Two cross frames keep a boat model's long sheet-metal deck tray in shape, so four are needed a year. Inside, the tray is 211.6 mm wide. Its sides end in ledges turned inwards, whose undersides are 64.4 mm above the floor and whose inner edges are 90 mm off centre; the bends have a 1.2 mm inside radius. The lid above has stiffening flanges 88 mm off centre that hang down to 51.6 mm above the floor. Cables are laid in from above and cross no lower than 19 mm. Any water that leaks in must run along the floor's sides to a drain. When the boat is carried, a hand may press one ledge inwards with 50 N.

A full bulkhead would be stiffest, but the cables would have to be threaded through it and the lid's flanges would hit it. So the frame is a shallow U, open above, cut from 1.2 mm 5052 sheet like the tray it is welded to.

The sill is 14 mm high, 5 mm below the lowest cable. The uprights start 90.5 mm off centre, which clears the lid's flanges by 2.5 mm and leaves them 15.2 mm wide. Pressed at the ledge, the weakest section, 9.8 mm between the inner corner and the drain hole, sees 50 N × 54 mm on 19 mm³, or about 140 MPa, before the tray helps. That is too much for metal softened by welding, so the tray's side must share the load, which a push test has to confirm. The inner corners have a 10 mm radius, because the bending peaks there.

The uprights end 1.2 mm below the ledges, where the inside bend begins. The lower corners are cut off by 2 mm for the same reason. Two half-round holes of 6 mm radius at the floor, 90 mm off centre, let water past.

The model, in FreeCAD:

```python
"""Deck frame. Open above, so that the cables are laid in and the lid's flanges pass.

Drawn flat: x runs across the boat and y up from its keel, so the tray's floor is at y = 251.2.
"""

import FreeCAD as App
import Part
from FreeCAD import Vector

THIN = 1.2
WELD_GAP = 0.1
GASKET_GAP = 2
DECK_HALF, DECK_BOTTOM, DECK_TOP = 107, 250, 320
LEDGE_X = 90  # inner edge of the tray's ledges
LID_Z = DECK_TOP - THIN
LEDGE_Z = LID_Z - GASKET_GAP
FLOOR_Z = DECK_BOTTOM + THIN
FRAME_SILL = 14
LIMBER_X = 90
LIMBER_R = 6


def outline(points):
    """A face within the points."""
    return Part.Face(Part.makePolygon([Vector(x, y, 0) for x, y in [*points, points[0]]]))


def mirrored(points):
    """A starboard half outline, closed by its port half."""
    return [*points, *[(-x, y) for x, y in points[::-1] if x]]


def frame_outline():
    half = DECK_HALF - THIN - WELD_GAP
    return outline(mirrored([(half - 2, FLOOR_Z), (half, FLOOR_Z + 2), (half, LEDGE_Z - 2 * THIN)]))


frame = frame_outline().extrude(Vector(0, 0, THIN))

width = 2 * LEDGE_X + 1
opening = Part.makeBox(width, DECK_TOP - DECK_BOTTOM, THIN, Vector(-width / 2, FLOOR_Z + FRAME_SILL, 0))
opening = opening.makeFillet(10, [e for e in opening.Edges if abs(e.Length - THIN) < 1e-6])
limbers = [Part.makeCylinder(LIMBER_R, THIN, Vector(x, FLOOR_Z, 0)) for x in (LIMBER_X, -LIMBER_X)]

for tool in (opening, *limbers):
    frame = frame.cut(tool)

result = frame.removeSplitter()
Part.show(result)
```
